Magnetic core for the fixed half of a 120 W, 50 Hz drum motor. It is also a piece of the structure, clamped bare between two castings.

- Rotor: 35.5 mm across and 64 mm long, with 0.25 mm of air all round.
- Castings: one at each end, 64 mm apart. Each centres the core in a 72.04 mm lip, 3 mm long, and presses on the outer 2 mm of its end face.
- Four M4 tie rods run past it, parallel to the axis, on a 67 mm circle at 90° spacing.
- Winding: three phases, two poles, six coils, with one coil side in each slot. A coil side is 375 wires of 0.3 mm, put in from the bore, with 0.25 mm of insulation round it.
- The drum's shell turns outside, with a 77 mm bore.
- Belt tension bends the clamped assembly with 31 Nm.
- Oil all round, which carries off the heat.
- 4,000 cores a year.

Six coils have twelve sides, so the core has 12 slots. An alternating field would drive eddy currents through solid steel. I therefore stack 128 stamped sheets of 0.5 mm M400-50A, interlocked in the die.

The teeth are 3.6 mm wide along the slots, so the flux meets no narrow neck. In a two-pole field, each side of the yoke carries the flux of about three teeth, averaged over the pole: 3 × 3.6 × 2/π = 6.9 mm of steel. Behind the slots there are 8 mm.

Each slot has about 64 mm². The bare copper takes 26.5 mm², or 41%, which leaves room for enamel, insulation and the gaps between round wires. The mouth is 2 mm wide, enough for the wires to enter.

The tie rods lie within the 72 mm outside, in four notches behind teeth, where the steel is deepest. Only 5.7 mm is left between notch and slot, so the flux is denser there. Bore and outside are ground after stacking, because the sheets' small offsets would use up part of the air gap.

CAD program (CadQuery, mm):

```python
"""Stator core."""

from math import cos, pi, sin, tan
import cadquery as cq

TIE_CIRCLE = 67
STATOR_D = 72
STATOR_BORE = 36
STACK_L = 64
NOTCH_W = 4.5
SLOTS, TOOTH_W, SLOT_TOP, SLOT_BOTTOM, SLOT_MOUTH = 12, 3.6, 19.2, 28, 2
SLOT_SLOPE = pi / SLOTS
SLOT_CENTRE = (SLOT_BOTTOM + TOOTH_W / 2) / (1 + sin(SLOT_SLOPE))
SLOT_R = SLOT_BOTTOM - SLOT_CENTRE


def slot_half_width(x):
    return x * tan(SLOT_SLOPE) - TOOTH_W / 2 / cos(SLOT_SLOPE)


def slot_body():
    """A pear-shaped slot on +x, between teeth of even width."""
    half = slot_half_width(SLOT_TOP)
    x, y = SLOT_CENTRE - SLOT_R * sin(SLOT_SLOPE), SLOT_R * cos(SLOT_SLOPE)
    return (
        cq.Workplane("XY")
        .moveTo(x, y)
        .lineTo(SLOT_TOP, half)
        .lineTo(SLOT_TOP, -half)
        .lineTo(x, -y)
        .threePointArc((SLOT_BOTTOM, 0), (x, y))
        .close()
        .extrude(STACK_L)
    )


d = STATOR_D
bore = STATOR_BORE

slot = slot_body().val()
slots = (
    cq.Workplane("XY")
    .polarArray(0, 0, 360, SLOTS)
    .eachpoint(lambda loc: slot.moved(loc))
)

core = (
    cq.Workplane("XY")
    .circle(d / 2)
    .circle(bore / 2)
    .extrude(STACK_L)
    .cut(slots)
)
core = (
    core.polarArray(SLOT_TOP - 1, 0, 360, SLOTS)
    .rect(4, SLOT_MOUTH)
    .cutThruAll()
)
# the tie rods lie in these notches
core = (
    core.polarArray(TIE_CIRCLE / 2 + NOTCH_W / 2, 45, 360, 4)
    .slot2D(2 * NOTCH_W, NOTCH_W)
    .cutThruAll()
)

result = core
```
